Design the outer body of a folding propeller blade for a spraying drone. The rotor turns anticlockwise seen from above and has two blades. Origin on the blade's pivot at mid-height, x toward the tip.

- The pivot is 42 mm from the rotor's axis; the next rotor's axis is 1,350 mm away, and the two propellers must clear each other by at least 200 mm.
- A brass sleeve, 16 mm outside and 13.8 mm long, sits in the eye.
- A nylon core comes ready-made on the sleeve, and this body encloses it: 31 mm across and 4.6 mm thick at the eye, then the middle third of the blade's thickness out to x = 375.
- The eye lies between flat washers 15 mm apart over their outsides, each 0.5 mm thick. An O-ring of 26 × 2 mm presses on each washer.
- A hub post begins 20 mm inboard of the pivot, so the eye must stay inside that radius.
- Hover 2,400 rpm at 177 N a rotor; peak 3,500 rpm at 371 N, with a pull of 7.3 kN a blade.
- No flutter at peak speed, also when damp.
- 2,000 a year.

Twist, camber and a changing section at 2,000 a year point to injection moulding. PA6-GF30 is moulded over the core while that is still hot. The core leaves skins of about 4.5 mm even in the thick root, so they don't sink or form voids.

The tip is 503.5 mm from the pivot, which makes a 1,091 mm propeller, 259 mm clear of the next. Pitch falls from 19° at x = 100 to 6° at the tip. Seen from above, the blade is widest at x = 135, with 89 mm. Thickness goes from 13 mm at the neck to 9.6 mm there and 4 mm at x = 400. Being solid, the blade is stiff in twist; by estimate it is free of flutter to 4,200 rpm in moist nylon, still to be tested.

The eye is 38 mm across, 1 mm clear of the post. With the core, its net section beside the sleeve is about 285 mm², so 7.3 kN gives 26 MPa on average. At the sleeve's edge the stress peaks at about 2.7 times that, 70 MPa; moist PA6-GF30 breaks at about 110 MPa at room temperature. Grooves 1.5 mm deep hold the O-rings.

The edges end in narrow lands, 0.8 mm over the outer blade, where the mould parts.

The part in CadQuery (millimetres):

```python
"""Blade CCW."""

import math
import cadquery as cq

EYE_R = 19
EYE_SLEEVE_D = 16
BLADE_ROOT_T = 13.8
BLADE_ROWS = [(9, 13, -13, 0, 0, 13, 9), (26, 15, -16, 0, 1, 13, 8), (45, 17, -22, 0.5, 8, 12.5, 5), (70, 23, -38, 2, 16, 11.5, 2.2), (100, 29, -52, 2.5, 19, 10.5, 1.1),
              (135, 33, -56, 1.5, 18, 9.6, 0.9), (200, 32, -50, -2, 14, 8, 0.8), (300, 27, -41, -7, 10, 5.8, 0.8), (400, 21, -31, -12, 8, 4, 0.8), (460, 18, -25, -15, 7, 3, 0.8),
              (490, 16, -21, -17, 6, 2.6, 0.8), (506, 15, -19, -18, 6, 2.4, 0.8)]  # solid, and so stiff in twist that in moist nylon it is by estimate free of flutter to 4200 rpm, still to be tested
BLADE_L, BLADE_TIP_R, EYE_GROOVE = 503.5, 13, [(12.4, 7), (12.6, 5.4), (15.4, 5.4), (15.6, 7)]
AEROFOIL = [(0, 0), (0.045, 0.62), (0.15, 0.94), (0.3, 1), (0.56, 0.72), (0.8, 0.33), (1, 0)]  # share of the chord, share of the thickness
CHORD_STEPS = [0, 0.07, 0.17, 0.31, 0.56, 0.8, 1]
CORE_SHARE, CORE_EYE_R, CORE_FLAT, GATE_STUB = 1 / 3, 15.5, 15.2, 0.1
CORE_PLAN = [(10, 9.8, -9.8), (26, 11.5, -12.5), (45, 13.5, -18.5), (70, 20, -31), (100, 26, -36), (135, 30, -36), (200, 29, -27), (300, 23, -13), (375, 15, -3)]  # from the pivot, front edge, rear edge


def tan(degrees):
    return math.tan(math.radians(degrees))


def spun(outline):
    """A round piece, its half section revolved about Z."""
    return cq.Workplane("XZ").polyline(outline).close().revolve(360, (0, 0), (0, 1))


def blade_skins(x, lead, trail, z, pitch, t, land, share=1):
    """Points on the upper and the lower skin of a cambered section, or on a share of its thickness."""
    def skin(side):
        for u, full in AEROFOIL:
            y = lead + (trail - lead) * u
            camber = 0.14 * (lead - trail) * u * (1 - u) * min(pitch / 6, 1)
            yield cq.Vector(x, y, z + y * tan(pitch) + camber + side * share * (land + (t - land) * full) / 2)
    return list(skin(1)), list(skin(-1))


def aerofoil(*row):
    """The section has a narrow land at each edge, for the mould's parting."""
    top, under = blade_skins(*row)
    return cq.Wire.assembleEdges([
        cq.Edge.makeSpline(top, parameters=CHORD_STEPS),
        cq.Edge.makeLine(top[-1], under[-1]),
        cq.Edge.makeSpline(under, parameters=CHORD_STEPS),
        cq.Edge.makeLine(under[0], top[0]),
    ])


def blade_core(stub=0):
    """Its gate is cut off on a flat behind the eye; with stub, the room that it takes in the blade."""
    half = CORE_SHARE * BLADE_ROOT_T / 2
    outline = [(x, rear) for x, _, rear in CORE_PLAN] + [(x, front) for x, front, _ in CORE_PLAN[::-1]]
    plan = cq.Workplane("XY").polyline(outline).close().extrude(40, both=True)
    eye = spun([(EYE_SLEEVE_D / 2, -half), (CORE_EYE_R - 0.05, -half), (CORE_EYE_R, 0), (CORE_EYE_R - 0.05, half), (EYE_SLEEVE_D / 2, half)])
    gate = cq.Workplane("XY").box(10, 40, 40).translate((-CORE_FLAT - stub - 5, 0, 0))
    return (
        cq.Workplane(obj=cq.Solid.makeLoft([aerofoil(*row, CORE_SHARE) for row in BLADE_ROWS]))
        .intersect(plan)
        .union(eye)
        .cut(gate)
    )


def blade_body():
    front, rear = BLADE_ROWS[-1][1] + 2, BLADE_ROWS[-1][2] - 2.5
    bulge = BLADE_TIP_R * (1 - math.sqrt(0.5))
    tip = (
        cq.Workplane("XY")
        .moveTo(BLADE_L - BLADE_TIP_R, front)
        .threePointArc((BLADE_L - bulge, front - bulge), (BLADE_L, front - BLADE_TIP_R))
        .lineTo(BLADE_L, rear + BLADE_TIP_R)
        .threePointArc((BLADE_L - bulge, rear + bulge), (BLADE_L - BLADE_TIP_R, rear))
        .lineTo(BLADE_L - BLADE_TIP_R, -40)
        .lineTo(BLADE_L + 20, -40)
        .lineTo(BLADE_L + 20, 40)
        .lineTo(BLADE_L - BLADE_TIP_R, 40)
        .close()
        .extrude(40, both=True)
    )
    half = BLADE_ROOT_T / 2
    eye = spun([(EYE_SLEEVE_D / 2, -half), (EYE_R - 0.15, -half), (EYE_R, 0), (EYE_R - 0.15, half), (EYE_SLEEVE_D / 2, half)])
    blade = (
        cq.Workplane(obj=cq.Solid.makeLoft([aerofoil(*row) for row in BLADE_ROWS]))
        .cut(tip)
        .union(eye)
    )
    for side in (-1, 1):  # shallow grooves for the friction rings
        blade = blade.cut(spun([(r, side * z) for r, z in EYE_GROOVE]))
    return blade


result = blade_body().cut(blade_core(GATE_STUB))
```
